Design the piston body for a syrup pump's tubular plunger. Zero is the tube's lower end; depths run down.

- Tube: 9.525 mm outside, 7.725 inside, 3.5 mm cross hole 4.5 mm up. A stop clip rests on you 12 mm up.
- Bore: 22.4 mm at its narrowest.
- A soft seal ring lies from 2 to 8.3 mm deep. Its 2 mm web has an 18.6 mm hook at the top, opening to 19.4 mm below. An 18 x 1.5 mm O-ring in its 20.8 mm groove, 4 to 6.1 mm deep, seals on you. Suction and drag pull the ring with 17 N, but a thumb must get it off.
- Spring: 19 mm outside, 16 inside, up to 42 N, bearing 7.5 mm deep. Its foot is 71 mm deep at full stroke. It's slender and needs guiding.
- A rubber outlet valve presses in from below: 12.9 mm body, two lugs 7 x 2.5 mm starting 2 mm above its flange.

The push reaches 200 N. Quantity: 30,000 a year.

Acetal is stiff enough to hold a small snap bead and slides well in a plastic bore. I mould it onto the tube, where it fills the cross hole as a key. The tube's end pushes on an inner shoulder at 200 / 18.4 = 11 MPa.

A 22 mm flange guides the piston in the bore, and two notches in it bare the seal's back for a thumb. Below it a 19.2 mm bead, ramped both ways, catches the seal's hook by 0.3 mm. The O-ring's seat is a plain 18.4 mm, which squeezes the cord 20%. One unsplit mould sleeve forms the outside from the bead's edge down, so no parting line crosses that seat.

The spring bears on an 18 mm shoulder, and a nose 40 mm long, 15.8 mm at its top, guides it. The nose is hollow, with a 12 mm chamber that grips the valve and two 7.4 x 2.7 mm windows for its lugs.

CAD program (FreeCAD, mm):

```python
"""Piston."""

import math
import FreeCAD as App
import Part
from FreeCAD import Vector

PLAY = 0.2  # a side, where mouldings run on each other
CORE_DRAFT = 0.55
EDGE = 0.6  # radius of small edges and inside corners
BORE = 22.4
TUBE_D = 9.525
TUBE_WALL = 0.9
TUBE_BORE = TUBE_D - 2 * TUBE_WALL
CROWN_L, HUB_D, HUB_L, NOTCH_R = 2, 14, 12, 5  # two notches in the crown bare the seal's back for a thumb
KEY_D, KEY_Z, PASSAGE_D = 3.5, 4.5, 8.2  # cross hole in the tube, which the piston's plastic fills
GLAND_D = 18.4
GLAND_LEAD = 15
BEAD_D = 19.2
BEAD_LAND = 0.3
BEAD_RAMP = 30
SHOULDER_D, NOSE_D, NOSE_L, CHAMBER_D = 18, 15.8, 40, 12  # the spring bears on the shoulder and is guided by the nose
SEAL_L = 6.3
SEAL_WEB = 2
LUG_W = 7
LUG_L = 2.5
LUG_Z = 2
SHOULDER_DEPTH = CROWN_L + SEAL_L - 0.8  # depths on the piston run down from the tube's end
NOSE_DEPTH = SHOULDER_DEPTH + NOSE_L
RAMP_L = (BEAD_D - GLAND_D) / 2 / math.tan(math.radians(BEAD_RAMP))
BEAD_Z = RAMP_L - CROWN_L - SEAL_WEB  # the lower edge of its land
WINDOW_W, WINDOW_L, WINDOW_Z = LUG_W + 2 * PLAY, LUG_L + PLAY, LUG_Z + LUG_L / 2 - NOSE_DEPTH


def slope(length, angle):
    return length * math.tan(math.radians(angle))


# the tube's end, as far as the hub holds it
tube = Part.makeCylinder(TUBE_D / 2, HUB_L + 1)
tube = tube.cut(Part.makeCylinder(TUBE_BORE / 2, HUB_L + 1))
tube = tube.cut(Part.makeCylinder(KEY_D / 2, 2 * TUBE_D, Vector(-TUBE_D, 0, KEY_Z), Vector(1, 0, 0)))

crown, gland, bead, room = BORE / 2 - PLAY, GLAND_D / 2, BEAD_D / 2, CHAMBER_D / 2
web_z, nose = -CROWN_L - SEAL_WEB, NOSE_D / 2 - slope(NOSE_L, CORE_DRAFT)
lead_z = (gland - SHOULDER_D / 2) / slope(1, GLAND_LEAD) - SHOULDER_DEPTH
section = [
    (room + 0.3, -NOSE_DEPTH), (nose - 0.3, -NOSE_DEPTH), (nose, 1 - NOSE_DEPTH),  # nose
    (NOSE_D / 2, -SHOULDER_DEPTH), (SHOULDER_D / 2, -SHOULDER_DEPTH),  # the spring's seat
    (gland, lead_z), (gland, web_z),  # the O-ring's seat
    (bead, BEAD_Z), (bead, BEAD_Z + BEAD_LAND), (gland, BEAD_Z + BEAD_LAND + RAMP_L), (gland, -CROWN_L),  # bead
    (crown, -CROWN_L), (crown, -0.2), (HUB_D / 2, 0),  # crown
    (HUB_D / 2, HUB_L - 0.1), (TUBE_BORE / 2, HUB_L), (TUBE_BORE / 2, 0), (PASSAGE_D / 2, 0),  # hub
    (room - slope(NOSE_DEPTH, CORE_DRAFT), -CROWN_L), (room, 0.8 - NOSE_DEPTH),  # valve's chamber
]
outline = Part.makePolygon([Vector(0, r, z) for r, z in section + section[:1]])
piston = Part.Face(outline).revolve(Vector(0, 0, 0), Vector(0, 0, 1), 360)
hub_foot = [
    e for e in piston.Edges
    if isinstance(e.Curve, Part.Circle)
    and abs(e.Curve.Radius - HUB_D / 2) < 1e-4
    and abs(e.Curve.Center.z) < 1e-4
]
piston = piston.makeFillet(EDGE, hub_foot)

notch_y = bead + 0.1 + NOTCH_R
notches = [Part.makeCylinder(NOTCH_R, CROWN_L, Vector(0, y, -CROWN_L)) for y in (notch_y, -notch_y)]
windows = Part.makeBox(
    WINDOW_W, 2 * NOSE_D, WINDOW_L, Vector(-WINDOW_W / 2, -NOSE_D, WINDOW_Z - WINDOW_L / 2)
)

result = piston.cut(notches).cut(windows).cut(tube)
Part.show(result)
```
